Two links raise the seat of a standing wheelchair, each from a crank pin to a pin under the seat, 347 mm apart. Both pins are 12 mm and run in flanged bushes, 14 mm outside and 10 mm long under the flange. The cranks push with up to 2.4 kN in all, and one link may have to take nearly all of it. The link works in an 11.5 mm space between the crank and a fixed ring of 80 mm radius. In the lowest position the ring's centre lies 60 mm up the link from the crank pin and 92 mm to one side. Ten a year, indoors, moving slowly.

A straight strut in compression has to resist buckling first. I cut it by laser from 10 mm 6061-T6 plate, which also suits the bushes' length, and ream both eyes on the mill.

Between the eyes the rod is 20 mm wide. Taken as pinned at both ends, it buckles sideways at π² x 69,000 x 1,667 / 347² = 9.4 kN, nearly four times the load. Plain compression is 2,400 / 200 = 12 MPa.

The eyes are 28 mm across, which leaves 7 mm of wall round each 14 mm bore. Carrying that width right through would bring the edge to 78 mm from the ring's centre, so it would rub. The 20 mm waist passes with about 2 mm to spare. Long 60 mm radii blend waist and eyes.

CAD program (build123d, mm):

```python
"""Push rod."""

import math
from build123d import *

def toward(point, length, angle):
    """The place that lies length away from point, at an angle from +x toward +y."""
    return point[0] + length * math.cos(math.radians(angle)), point[1] + length * math.sin(math.radians(angle))


def bearing_to(a, b):
    return math.degrees(math.atan2(b[1] - a[1], b[0] - a[0]))


PLATE = 10
LEAD_IN = 0.5
BUSH_D = 14
ROD_LENGTH = 347


def boss(centre, radius):
    """A round end for outline(), concentric with a hole."""
    return centre[0], centre[1], radius, True


def outline(corners):
    """A face through corners, counter-clockwise: (x, y), (x, y, fillet radius) or boss()."""
    radii = [c[2] if len(c) == 4 else 0 for c in corners]
    runs = []
    for a, ra, b, rb in zip(corners, radii, corners[1:] + corners[:1], radii[1:] + radii[:1]):
        normal = bearing_to(a, b) - math.degrees(math.acos((ra - rb) / math.dist(a[:2], b[:2])))
        runs.append([toward(a, ra, normal), toward(b, rb, normal), normal + 90])
    for corner, before, after in zip(corners, runs[-1:] + runs, runs):
        if len(corner) == 3:
            cut = corner[2] * abs(math.tan(math.radians(after[2] - before[2]) / 2))
            before[1], after[0] = toward(corner, -cut, before[2]), toward(corner, cut, after[2])
    edges = []
    for (start, end, way), following in zip(runs, runs[1:] + runs[:1]):
        edges.append(Edge.make_line(start, end))
        if math.dist(end, following[0]) > 1e-6:
            edges.append(Edge.make_tangent_arc(end, toward((0, 0), 1, way), following[0]))
    return Face(Wire(edges))


def bores(face, places, diameter, length=PLATE):
    """H7 holes through that length, with a lead-in at each end."""
    with Locations(face), Locations(*places), Locations(Location(), Location((0, 0, -length), (180, 0, 0))):
        CounterSinkHole(diameter / 2, diameter / 2 + LEAD_IN, counter_sink_angle=90)


def link_outline(length):
    """A flat link with an eye at each end."""
    return outline([boss((0, 0), 14), (35, -10, 60), (length - 35, -10, 60), boss((length, 0), 14), (length - 35, 10, 60), (35, 10, 60)])


with BuildPart() as rod:
    extrude(link_outline(ROD_LENGTH), PLATE)
    bores(Plane.XY.offset(PLATE), [(0, 0), (ROD_LENGTH, 0)], BUSH_D)

result = rod.part
```
